We need a closure for the outer end of a drone's arm tube. The tube is 25 mm outside and 23 mm inside. Measured inward from its end, an M3 bolt crosses it level, through the axis, at 8 mm, and a cable connector begins at 46 mm. Three motor leads, each 3 mm thick, come from that connector, leave through the closure on the tube's underside and loop up to the motor. They already carry their connector, which is 15 mm across, so they can't be threaded through small holes.

The only load is a tug on the leads. Wet snow and dust must stay out, and the closure must come off in the field when a motor is changed. Four per aircraft, 240 a year.

Leads that can't be threaded need grooves open to the side, and such a shape is easily printed in PA12 powder without tooling.

The body is 22.4 mm across and reaches 18 mm into the tube, well past the bolt at 8 mm and far short of the connector. Six small ribs bring it to just under 23 mm, so it is centred without a tight fit along its whole surface. They leave the underside free.

There, three grooves 3 mm wide are spaced 24° apart. Their centres lie 10 mm from the axis, so each lead fills its groove and rests against the tube's bore. A bed of silicone seals what is left.

A 3 mm cap, as wide as the tube, covers the tube's end; the grooves run out through its edge. The M3 bolt passes through a 3.2 mm cross hole and holds the plug, so no glue is needed and it draws out once the bolt is removed and the silicone cut.

CAD program (FreeCAD, mm):

```python
"""Tip plug. Closes the tube: ribs centre it, the cross bolt holds it, and each of the motor's leads fills a groove, bedded in silicone. Its origin is the tube's end."""

import math
import FreeCAD as App
import Part
from FreeCAD import Vector

sin = lambda a: math.sin(math.radians(a))
cos = lambda a: math.cos(math.radians(a))
ARM_R = 340
M3_CLEAR = 3.2
TUBE_D = 25
TUBE_WALL = 1
TUBE_TO = 348
TUBE_BORE = TUBE_D - 2 * TUBE_WALL
TIP_PLUG_D, TIP_PLUG_L, TIP_CAP_T, TIP_RIB_D, TIP_RIBS = TUBE_BORE - 0.6, 18, 3, 1.4, 6
PHASE_D = 3
PHASE_SPREAD = 24
X = Vector(1, 0, 0)


def turned(point, angle):
    """A point of the plane, turned about the origin."""
    return point[0] * cos(angle) - point[1] * sin(angle), point[0] * sin(angle) + point[1] * cos(angle)


def strut(a, b, width):
    """A slot's face, square to x, with its ends' centres at a and b."""
    along = (b - a) * (width / 2 / (b - a).Length)
    side = X.cross(along)
    return Part.Face(Part.Wire([
        Part.LineSegment(a + side, b + side).toShape(),
        Part.Arc(b + side, b + along, b - side).toShape(),
        Part.LineSegment(b - side, a - side).toShape(),
        Part.Arc(a - side, a - along, a + side).toShape(),
    ]))


PHASE_WAYS = [turned(((TUBE_BORE - PHASE_D) / 2, 0), k * PHASE_SPREAD - 90) for k in (-1, 0, 1)]

cap = Part.makeCylinder(TUBE_D / 2, TIP_CAP_T, Vector(0, 0, 0), X)
cap = cap.makeFillet(1, [e for e in cap.Edges if e.CenterOfMass.x > TIP_CAP_T - 0.01])

plug = Part.makeCylinder(TIP_PLUG_D / 2, TIP_PLUG_L, Vector(-TIP_PLUG_L, 0, 0), X)
plug = plug.makeChamfer(0.8, [e for e in plug.Edges if e.CenterOfMass.x < 0.01 - TIP_PLUG_L])

ribs = []
for i in range(TIP_RIBS):
    y, z = turned(((TUBE_BORE - TIP_RIB_D) / 2 - 0.02, 0), -45 + i * 270 / (TIP_RIBS - 1))
    ribs.append(Part.makeCylinder(TIP_RIB_D / 2, TIP_PLUG_L - 3, Vector(3 - TIP_PLUG_L, y, z), X))
plug = plug.multiFuse([cap] + ribs).removeSplitter()

plug = plug.cut(Part.makeCylinder((TUBE_D - 4) / 2, 0.8, Vector(TIP_CAP_T, 0, 0), Vector(-1, 0, 0)))
for y, z in PHASE_WAYS:
    groove = strut(Vector(-TIP_PLUG_L, y, z), Vector(-TIP_PLUG_L, 2 * y, 2 * z), PHASE_D)
    plug = plug.cut(groove.extrude(X * (2 * TIP_PLUG_L)))
plug = plug.cut(Part.makeCylinder(M3_CLEAR / 2, 2 * TUBE_D, Vector(ARM_R - TUBE_TO, -TUBE_D, 0), Vector(0, 1, 0)))

result = plug.removeSplitter()
Part.show(result)
```
